Small rope wheel wanted, 24 a year, for a telescopic fork where a 2 mm steel rope draws one stage out of another.

The rope turns half round the wheel. Its two runs are parallel, 48 mm apart between centres. The wheel sits in a slot 6 mm wide and 58 mm long, on a hardened pin of 6.03 mm pressed into the bar on both sides. From the pin's axis there are 27.5 mm to the part above and 26.5 mm to the part below, and both slide past.

At the slip clutch's limit the rope pulls 625 N, so the pin carries 1250 N. The wheel makes about three turns each way per stroke, at up to 70 rpm, in a dusty hall. Nobody can reach it with a grease gun, and the rope must not jump off when slack.

Ball bearings that fit a 6 mm pin and a 6 mm slot are rated below 1250 N at rest, so the wheel itself is the bearing. It is turned from phosphor bronze and runs straight on the hardened pin, with a 6.1 mm bore for 0.07 mm of play. At 1250 N the pressure is 1250 / (6 x 5.4) = 39 MPa. That is a rare peak, and the bore slides at only about 20 mm/s. Its wear without grease is to be tested.

The rope's runs fix the diameter: 48 mm at the rope's centre, or 24 times its thickness, which is kind to the strands. The groove is 2.5 mm wide, and its floor lies just under the rope.

The rim is 51 mm across. It stands 0.5 mm above the rope to hold it when slack, and still clears the part below by 1 mm and the one above by 2. At 5.4 mm wide, the wheel has 0.3 mm on each side of the slot, too little for the rope to slip into.

The part in build123d (millimetres):

```python
"""Large sheave."""

from build123d import *

ROPE_D = 2
SHEAVE_W = 5.4
SHEAVE_PIN = (6, 12)
LARGE_SHEAVE = (330, 31.5, 48)


def outline(points):
    area = sum(a[0] * b[1] - a[1] * b[0] for a, b in zip(points, points[1:] + points[:1]))
    return Face(Wire.make_polygon(points if area > 0 else points[::-1]))


def sheave_profile(sheave):
    bore, rim, floor = SHEAVE_PIN[0] / 2 + 0.05, sheave[2] / 2 + 1.5, (sheave[2] - ROPE_D) / 2 - 0.1
    half = [(bore, SHEAVE_W / 2), (rim, SHEAVE_W / 2), (rim, 1.25), (floor, 1.25)]
    return [(r, -z) for r, z in half] + half[::-1]


profile = sheave_profile(LARGE_SHEAVE)

with BuildPart() as part:
    with BuildSketch(Plane.XZ):
        add(outline(profile))
    revolve(axis=Axis.Z)

result = part.part
```
